Each of a soldering robot's four belt axes finds its home position when something on the moving carriage interrupts an optical switch. This part does that.

Datum: the trough's floor, on the drive's centreline at the carriage's middle; x across, y along the travel, z up, in mm.

- Carriage underside at z 35, with M3 threads at x −8.8, y ±5.
- Switch slot centred on x −17.8, 5 wide, open from z 5 to 15. Its light beam crosses at the carriage's middle when the carriage is at the end of its travel.
- The beam must be blocked from at least 8 mm before that end.
- Belt back at x −10.6, up to z 21; trough wall at x −26. On three of the axes the carriage's guide blocks, which travel with it, reach in to x −19.5 between z 25 and 35.
- Passes at up to 300 mm/s without touching; no other load.
- 1,200 a year.

The flag must hang 28 mm from the carriage into a narrow slot and keep its shape, with no load but its own weight. A bent strip of 1 mm steel DC01 does this. It is laser-cut and folded once, and zinc keeps it from rusting.

The leg is centred in the 5 mm slot, which leaves 2 mm on each side for assembly errors. It ends at z 7: 2 mm above the slot's floor, and 8 mm deep in the slot. It also stays 6.7 mm from the belt, and 1.2 mm from the guide blocks, which travel with it.

Along the travel the flag is 20 mm long, so it blocks the beam from 10 mm before the end of travel. The 14 mm foot lies flat under the carriage and turns toward the centreline, over the belt, where the threads are. Two 3.4 mm holes take the M3 screws from below.

The part in OpenSCAD (millimetres):

```openscad
// Home flag.

$fn = 96;

CLEARANCE = 3.4;  // M3
SEAT_H = 22;
GUIDE_H = 13;
SADDLE_H = SEAT_H + GUIDE_H;
SWITCH_X = -17.8;
FLAG_T = 1;
FLAG_L = 20;
FLAG_FOOT = 14;
FLAG_LOW = 7;

SIDES = [-1, 1];
eps = 0.01;

function arc(centre, r, start, end) =
    let (n = $fn / 4)
    [for (i = [0:n]) let (a = start + (end - start) * i / n) centre + r * [cos(a), sin(a)]];

// The section of the bent sheet in (x, z); the inside radius is t.
module folded(x, t) {
    bend = [x + 2 * t, SADDLE_H - 2 * t];
    polygon(concat(
        [[x + FLAG_FOOT, SADDLE_H]],
        arc(bend, 2 * t, 90, 180),
        [[x, FLAG_LOW], [x + t, FLAG_LOW]],
        arc(bend, t, 180, 90),
        [[x + FLAG_FOOT, SADDLE_H - t]]
    ));
}

// Clearance holes for the flag screws.
module clear() {
    for (side = SIDES)
        translate([SWITCH_X + FLAG_FOOT - 5, side * 5, SADDLE_H - FLAG_T - eps])
            cylinder(d = CLEARANCE, h = FLAG_T + 2 * eps);
}

module home_flag() {
    difference() {
        rotate([90, 0, 0])
            linear_extrude(height = FLAG_L, center = true)
                folded(SWITCH_X - FLAG_T / 2, FLAG_T);
        clear();
    }
}

home_flag();
```
